- One of two folding blades of a drone propeller that turns clockwise, seen from above.
- Datum: the blade's pivot, 28 mm from the rotor's axis.
- It turns on a steel bush, 10 mm outside, between two flat faces 12.2 mm apart. That gap also holds a 0.5 mm PTFE shim on each side of the blade, 24 mm across, and a wave washer 0.8 mm high.
- The hub's block begins 15 mm inward of the pivot. The blade must swing at least 90° each way.
- The next rotor's axis is 800 mm away; its propeller is the same size.
- Lift: 32 N at 2,750 rpm, for minutes on end; 70 N at 4,070 rpm, for seconds.
- Pesticide, sun, grit and careless handling.
- 1,800 a year, in matched pairs.

A twisted aerofoil, 1,800 times a year and alike in weight, calls for injection moulding; PA6-GF30 adds stiffness and toughness.

The tip is 353 mm from the pivot, so two neighbouring propellers clear each other by 38 mm. The chord is widest, 62 mm (59 mm seen from above), about 106 mm out. Pitch falls from 19° near the root to 7.5° at the tip, as the speed through the air rises.

The eye is 28 mm across and 10.4 mm thick, which fills the gap that the shims and washer leave. Its bore is 10.3 mm. At about 60 g, centred 170 mm from the rotor's axis, the blade pulls 0.06 x 0.17 x 426² = 1.85 kN, or 18 MPa on the bush.

A solid root would shrink and leave voids. Four 2 mm slits from below leave a 3.3 mm skin and ribs along the pull. They grow shallower along the blade, but still end in steps about 1 mm deep, 84 mm from the pivot. Lift bends the shank too, so it needs a fatigue test.

The model, in build123d:

```python
"""Clockwise blade."""

import functools
import math
from build123d import *

PROP_D = 762
PIVOT_R = 28
SHIM_D = 24
BLADE_HOLE = 10.3
BLADE_ROOT_D = 28
BLADE_ROOT_T = 10.4
BLADE_LAND = 0.8
BLADE_SKIN, SLIT_W, SLIT_R, SLIT_END = 3.3, 2, 9.6, 84  # narrow slits along the pull keep the deep root free of voids
SLIT_Y = [(7.7, 8.5), (2.6, 2), (-2.6, -4.5), (-7.7, -11)]  # at the eye and at the outer end
BLADE_ROWS = [(0, 12, -12, 0, 5.1, 5.1, 0.5), (22, 12, -12, 0, 5, 5, 0.5), (48, 14, -20, 14, 4.8, 2.6, 0.4), (77, 18, -33, 19, 4.9, 0.1, 0.35), (106, 19, -40, 17.5, 5.2, -0.9, 0.33),
              (150, 18, -37, 14, 4.9, -0.8, 0.33), (210, 16, -29, 11, 4.2, -0.8, 0.33), (280, 13, -21, 9, 3.2, -0.6, 0.33), (332, 10, -15, 8, 2.3, -0.3, 0.35), (PROP_D / 2 - PIVOT_R, 6, -10, 7.5, 1.4, 0.2, 0.4)]
TOP = (Align.CENTER, Align.CENTER, Align.MAX)


def half_section(outside, inside=None, axis="Z"):
    """The sketch of a turned piece, from its outlines."""
    inside = inside or [(0, outside[0][1]), (0, outside[-1][1])]
    corners = [(d / 2, h) if axis == "Z" else (h, d / 2) for d, h in [*outside, *inside[::-1]]]
    with BuildSketch(Plane.XZ if axis == "Z" else Plane.XY) as half:
        with BuildLine():
            Polyline(*corners, close=True)
        make_face()
    return half.sketch


def eased(rows, count):
    """Rows at even steps of their first column, on curves that never overshoot the given ones."""
    rates = [[(v - u) / (b[0] - a[0]) for u, v in zip(a, b)] for a, b in zip(rows, rows[1:])]
    slopes = [rates[0], *([2 * p * q / (p + q) if p * q > 0 else 0 for p, q in zip(a, b)] for a, b in zip(rates, rates[1:])), rates[-1]]
    out = []
    for i in range(count):
        x = rows[0][0] + (rows[-1][0] - rows[0][0]) * i / (count - 1)
        k = max(j for j in range(len(rows) - 1) if rows[j][0] <= x)
        h = rows[k + 1][0] - rows[k][0]
        t = (x - rows[k][0]) / h
        out.append([(1 + 2 * t) * (1 - t) ** 2 * a + t * (1 - t) ** 2 * h * p + t * t * (3 - 2 * t) * b + t * t * (t - 1) * h * q for a, b, p, q in zip(rows[k], rows[k + 1], slopes[k], slopes[k + 1])])
    return out


def blade_stations():
    return eased(BLADE_ROWS, 41)


def section_point(u, side, x, lead, trail, angle, above, below, thickest):
    """The point at the share u of the chord from the leading edge, on the upper (1) or the lower (-1) face."""
    y, land, height = lead + (trail - lead) * u, side * BLADE_LAND / 2, above if side > 0 else -below
    swell = abs(math.sin(math.pi * u ** (math.log(0.5) / math.log(thickest)))) ** (1.75 - 2.5 * thickest) * (0 < u < 1)
    return Vector(x, y, y * math.tan(math.radians(angle)) + land + (height - land) * swell)


def aerofoil(*row):
    """One section of a blade that turns anticlockwise."""
    sides = [[section_point(u, side, *row) for u in (0, 0.04, 0.15, 0.32, 0.5, 0.68, 0.85, 0.96, 1)] for side in (1, -1)]
    top, bottom = (Edge.make_spline(points, parameters=list(range(len(points)))) for points in sides)
    return Face(Wire([top, Edge.make_line(sides[0][-1], sides[1][-1]), bottom, Edge.make_line(sides[1][0], sides[0][0])]))


@functools.cache
def blade_loft():
    with BuildPart() as wing:
        loft([aerofoil(*row) for row in blade_stations()])
    return wing.part


def blade_outside():
    with BuildPart() as outside:
        add(blade_loft())
        revolve(half_section([(BLADE_ROOT_D - 0.4, -BLADE_ROOT_T / 2), (BLADE_ROOT_D, 0), (BLADE_ROOT_D - 0.4, BLADE_ROOT_T / 2)]), Axis.Z)
        Hole(BLADE_HOLE / 2)
    return outside.part


def blade_slits():
    """Four slits under the shank, which grow shallower along the blade and end about 1 mm deep. The outer two run on round the eye, so that no rib is cut across."""
    starts = [Vector(math.sqrt(SLIT_R ** 2 - y ** 2), y) for y, _ in SLIT_Y]
    with BuildPart() as under_skin:
        add(Pos(0, 0, -BLADE_SKIN) * blade_loft())
        with Locations((0, 0, BLADE_ROOT_T / 2 - BLADE_SKIN)):
            Cylinder(SHIM_D / 2, BLADE_ROOT_T - 1, align=TOP)
    with BuildPart() as slits:
        with BuildSketch(Plane.XY.offset(-BLADE_ROOT_T / 2 - 1)):
            Circle(SLIT_R + SLIT_W / 2)
            Circle(SLIT_R - SLIT_W / 2, mode=Mode.SUBTRACT)
            Polygon((0, 0), starts[-1] * 3, starts[0] * 3, align=None, mode=Mode.SUBTRACT)
            for start, (_, y) in zip(starts, SLIT_Y):
                SlotCenterPoint((start + Vector(SLIT_END, y)) / 2, start, SLIT_W - 0.1)
        extrude(amount=BLADE_ROOT_T + 2, taper=0.6)
        add(under_skin.part, mode=Mode.INTERSECT)
    return slits.part


hand = -1

with BuildPart() as part:
    add(blade_outside())
    add(blade_slits(), mode=Mode.SUBTRACT)
    if hand < 0:
        mirror(about=Plane.XZ, mode=Mode.REPLACE)

result = part.part
```
